- Stops a ball bearing's outer ring from creeping in a robot's aluminium elbow when the elbow warms up. The press fit is only 0.02 mm.
- Datum: the elbow's side face, depths inward.
- A recess 112 mm across and 3.2 mm deep surrounds the bearing, which is 65 × 85 × 10 mm. Its outer ring stands 0.2 mm proud of the recess's floor.
- Six M3 threads in that floor on a 94 mm circle, the first at 30°.
- A 5 mm gauge pin must pass at 0°, 52 mm from the axis.
- A 70 mm journal passes through the middle and turns against the elbow.
- The arm's cheek sweeps past 2 mm outside the datum.
- Indoors; 400 a year.

Aluminium grows faster than steel: 85 × 11 × 10⁻⁶ = 0.0009 mm per degree, so the press is gone after about 20 °C of warming. Something must hold the ring endways.

A 3 mm ring resting on the proud bearing ends exactly flush with the elbow's face. Because it touches the bearing before the recess's floor, the screws' first pull all goes into the bearing. At about 3 kN, or 0.5 kN a screw, the ring has dished enough for its rim to meet the floor, which takes a share of any further pull; the bearing stays clamped. Only 2 mm is free outside, so the M3 screws are countersunk.

The 80 mm hole overlaps the outer ring by 2.5 mm and clears the journal by 5 mm. The outside is 106 mm, with a 9 mm half-round notch that lets the gauge pin by with 1 mm to spare.

It is a flat part with no close fits: laser cut from S235, countersunk in a jig and zinc plated.

The part in FreeCAD (millimetres):

```python
"""J3 clamp ring. z = 0 is the face that rests on the bearing; z = 3 is the countersunk face, flush with the elbow's side face."""

import FreeCAD as App
import Part
from FreeCAD import Vector


def spread(d, angles):
    return [App.Rotation(Vector(0, 0, 1), a).multVec(Vector(d / 2, 0, 0)) for a in angles]


def ring(d, count, start=0):
    return spread(d, [start + 360 * k / count for k in range(count)])


CLEAR = {2.5: 2.9, 3: 3.4, 4: 4.5, 5: 5.5, 6: 6.6, 8: 9}  # ISO 273 medium
BEARINGS = {"6820": (100, 125, 13), "6813": (65, 85, 10), "6808": (40, 52, 7), "6706": (30, 37, 4), "6705": (25, 32, 4), "6902": (15, 28, 7), "6702": (15, 21, 4),
            "628": (8, 24, 8), "688": (8, 16, 5), "686": (6, 13, 5)}
CLAMP_THICK = 3
COUNTERSINK = 6.72
CLAMPS = {"6820": dict(d=148, recess=149, circle=135, count=8, notch=0), "6813": dict(d=106, recess=112, circle=94, count=6, notch=9)}
ABUTMENT = {name: round(outside - (outside - bore_d) / 4) for name, (bore_d, outside, _) in BEARINGS.items()}  # the hole in what an outer ring stops on


def clamp_holes(bearing):
    c = CLAMPS[bearing]
    return ring(c["circle"], c["count"], 180 / c["count"])


name = "6813"

c, sunk = CLAMPS[name], (COUNTERSINK - CLEAR[3]) / 2
part = Part.makeCylinder(c["d"] / 2, CLAMP_THICK)
part = part.cut(Part.makeCylinder(ABUTMENT[name] / 2, CLAMP_THICK))

hole = Part.makeCylinder(CLEAR[3] / 2, CLAMP_THICK - sunk)
hole = hole.fuse(Part.makeCone(CLEAR[3] / 2, COUNTERSINK / 2, sunk, Vector(0, 0, CLAMP_THICK - sunk)))
for place in clamp_holes(name):
    part = part.cut(hole.translated(place))

if c["notch"]:  # lets the zero pin by
    part = part.cut(Part.makeCylinder(c["notch"] / 2, CLAMP_THICK, Vector(c["d"] / 2, 0, 0)))

result = part.removeSplitter()
Part.show(result)
```
